- Three rods, on a radius of 108 mm, carry a suction head under a robot's flange and let it rise 35 mm against springs when it lands on a sack.
- Datum: top face of the head's 20 mm thick roof, heights upward. The roof has a 16 mm reamed hole for each rod and is free below.
- The rod slides in a bronze bush of 16 mm bore, from 168 to 263 mm up.
- A spring, 22.8 mm inside, stands on an M16 washer whose top must lie at 133 mm. The washer is 3 mm thick.
- With the head down, a 6 mm thick stop disc with a 12.4 mm hole rests on the bush, and the rod hangs from it.
- With the head down, nothing may stand higher than 294 mm.
- Worst loads per rod: 1.2 kN pull, 350 N sideways.
- Grain dust. 900 a year.

Each rod must slide freely yet stand square on the head, or the three would jam. It is turned from C45; pilot and running length are ground in one holding, and the steel is hard-chromed against dust and wear.

A 28 mm collar seats on the roof, below it a 15.98 mm pilot fills the reamed hole, and an M12 thread clamps the rod from beneath. Two flats, 24 mm across, hold the collar against turning.

If the pilot met the collar in a plain corner, grinding would leave a radius there, which would hold the collar off the hole's edge and tip the rod. So the pilot has an undercut 2 mm wide and 0.3 mm deep, right under the collar. It is turned with a tip of 0.2 mm radius, so that its own corner clears the hole's edge too.

The running length is 15.7 mm, with 0.3 mm of play in the bush, so small errors between three rods don't bind. Below it the rod thickens to 20 mm, and that shoulder at 130 mm carries the spring's washer.

Sideways, 350 N over 168 mm can fall on one end alone, as the play lets the rod lean in the bush. That bends the undercut, 15.38 mm across, with 59 N·m: 59,000 / 357 mm³ = 165 MPa, where C45 yields above 300 MPa.

The upper end steps to M12 at 263 mm for the stop disc and its nut. The thread ends at 287 mm, under the limit. Its 9.4 mm relief sees 1,200 / 69 = 17 MPa.

The part in CadQuery (millimetres):

```python
"""Guide rod; z points up, and the top face of the head's roof lies at z = -543."""

import cadquery as cq

SLIP = 0.02  # g6 shafts in H7 bores


def collar(d, z0, z1):
    return [(d / 2 - 0.5, z0), (d / 2, z0 + 0.5), (d / 2, z1 - 0.5), (d / 2 - 0.5, z1)]


GUIDE_Z = -335
GUIDE_T = 15
GUIDE_LOW = GUIDE_Z - GUIDE_T
BUSH_TOP = -280
BUSH_NOSE_L = 25
GUIDE_ROD_D, GUIDE_ROD_PLAY, GUIDE_ROD_THICK, STROKE = 16, 0.3, 20, 35
SPRING_FITTED = BUSH_NOSE_L + STROKE
SPRING_Z, WASHER_T = GUIDE_LOW - SPRING_FITTED, 3
HEAD_TOP = -543
HEAD_ROOF = 20
ROD_COLLAR = 28
ROD_COLLAR_H = 15
ROD_FLATS = 24
ROD_LOW, ROD_TOP = HEAD_TOP - HEAD_ROOF - 20, BUSH_TOP + 24
ROD_THREAD, ROD_RELIEF, ROD_RELIEF_W = 12, 9.4, 4
ROD_PILOT_END = HEAD_TOP - HEAD_ROOF + 2
ROD_UNDERCUT, ROD_UNDERCUT_W = 0.3, 2  # depth and width; the grinding wheel runs out here, so that the collar seats flat
ROD_THREADS = [(ROD_LOW, ROD_PILOT_END - ROD_RELIEF_W), (ROD_TOP, BUSH_TOP + ROD_RELIEF_W)]  # from the end, to the relief


def guide_rod_profile():
    r, pilot, thick, shoulder = (GUIDE_ROD_D - GUIDE_ROD_PLAY) / 2, (GUIDE_ROD_D - SLIP) / 2, GUIDE_ROD_THICK / 2, SPRING_Z - WASHER_T
    (_, low), (_, top), neck, crest = *ROD_THREADS, ROD_RELIEF / 2, ROD_THREAD / 2
    return [(0, ROD_LOW), (neck, ROD_LOW), (crest, ROD_LOW + 1.3), (crest, low), (neck, low), (neck, ROD_PILOT_END), (pilot - 1, ROD_PILOT_END), (pilot, ROD_PILOT_END + 1),
            (pilot, HEAD_TOP - ROD_UNDERCUT_W), (pilot - ROD_UNDERCUT, HEAD_TOP - ROD_UNDERCUT_W), (pilot - ROD_UNDERCUT, HEAD_TOP),
            *collar(ROD_COLLAR, HEAD_TOP, HEAD_TOP + ROD_COLLAR_H), (thick, HEAD_TOP + ROD_COLLAR_H), *collar(2 * thick, 0, shoulder)[2:], (r, shoulder), (r, BUSH_TOP - 0.5), (r - 0.5, BUSH_TOP),
            (neck, BUSH_TOP), (neck, top), (crest, top), (crest, ROD_TOP - 1.3), (neck, ROD_TOP), (0, ROD_TOP)]


rod = cq.Workplane("XZ").polyline(guide_rod_profile()).close().revolve(360, (0, 0, 0), (0, 1, 0))

# flats for the spanner
flats = (
    cq.Workplane("XY", origin=(0, 0, HEAD_TOP + ROD_COLLAR_H / 2))
    .rarray(ROD_FLATS + ROD_COLLAR, 1, 2, 1)
    .box(ROD_COLLAR, ROD_COLLAR, ROD_COLLAR_H + 2)
)

result = rod.cut(flats)
```
